Each brewing piston in our coffee machine sits on a lead screw that is driven by a turning nut. This part keeps the screw from turning, so that it travels, and also ends its travel.

Work from the screw's axis. The screw ends in a 9 mm neck with a flat 3.3 mm from the axis; the neck offers 8 mm between a shoulder, chamfered from 12 mm to 10 mm across at its face, and a retaining clip. A fixed steel rod, 6 mm thick and 55 mm long, runs parallel, 31 mm away. Over a 42 mm stroke the part slides along it, and at the end it meets a steel plate with a 12.6 mm hole round the screw. On the side opposite the rod, a 37 mm motor stands 33 mm from the axis. The nut can put up to 840 N mm into the screw. Hot water at 90 °C flows through the screw. Two per machine, so 40,000 a year.

At 31 mm, 840 N mm becomes 27 N against the rod. That is light enough for a moulding, and nylon with 30% glass stays stiff beside a 90 °C spindle.

The arm is a flat bar 8 mm wide and 2.5 mm thick with a web behind it, 8 mm deep in all. Beside the hub it sees about 22 MPa in bending. The hub is 15 mm across, which clears the motor by 7 mm, and its D-shaped hole takes the neck with 0.05 mm of play. It is drawn 8 mm thick, the same as the gap between shoulder and clip, so a moulding 0.1 mm over size would keep the clip out of its groove. The drawing must therefore limit the thickness to 7.8 to 8.0 mm. The arm then has up to about 0.2 mm of end play, which does not affect its hold on the screw's rotation. At the end of the stroke, though, the screw runs on by as much until the clip meets the arm. The lower piston is drawn to stop 0.4 mm below the scraper that clears its coffee puck, so about 0.2 mm is left.

The eye has a 6.6 mm hole on the 6 mm rod. The loose fit avoids binding, and lets the arm swing only about half a degree each way. At full stroke the flat face lands on the steel plate, where the hub is wider than the plate's hole. All features point one way, so a plain two-part mould makes it.

CAD program (OpenSCAD, mm):

```openscad
// Guide arm.

$fn = 96;

WALL = 2.5;
DRAFT = 0.6;
ARM_T = 8;
ARM_D = 9;
ARM_FLAT = 3.3;
GUIDE_Y = -31;
GUIDE = [6, 55];

eps = 0.01;

// Round post that narrows upwards by the draft angle
module post(d) {
    cylinder(h = ARM_T, r1 = d / 2, r2 = d / 2 - ARM_T * tan(DRAFT));
}

module plate() {
    translate([-4, GUIDE_Y, 0])
        cube([8, -GUIDE_Y, WALL]);
}

module rib() {
    h = ARM_T - WALL;
    inset = 2 * h * tan(DRAFT);
    translate([0, GUIDE_Y / 2, WALL])
        linear_extrude(height = h, scale = [1 - inset / WALL, 1 + inset / GUIDE_Y])
            square([WALL, -GUIDE_Y], center = true);
}

// D-shaped bore for the spindle
module d_bore() {
    r = (ARM_D + 0.1) / 2;
    flat = ARM_FLAT + 0.05;
    translate([0, 0, -eps])
        linear_extrude(height = ARM_T + 2 * eps)
            intersection() {
                circle(r = r);
                translate([-r - 1, -flat])
                    square(2 * r + 2);
            }
}

module guide_hole() {
    translate([0, GUIDE_Y, -eps])
        cylinder(h = ARM_T + 2 * eps, d = GUIDE[0] + 0.6);
}

// Runs on a rod to keep the spindle from turning, and stops it on the gear plate.
module guide_arm() {
    // Modelled upwards from its flat face, then mirrored to hang below z = 0
    mirror([0, 0, 1])
        difference() {
            union() {
                plate();
                rib();
                post(ARM_D + 6);
                translate([0, GUIDE_Y, 0])
                    post(GUIDE[0] + 5.4);
            }
            d_bore();
            guide_hole();
        }
}

guide_arm();
```
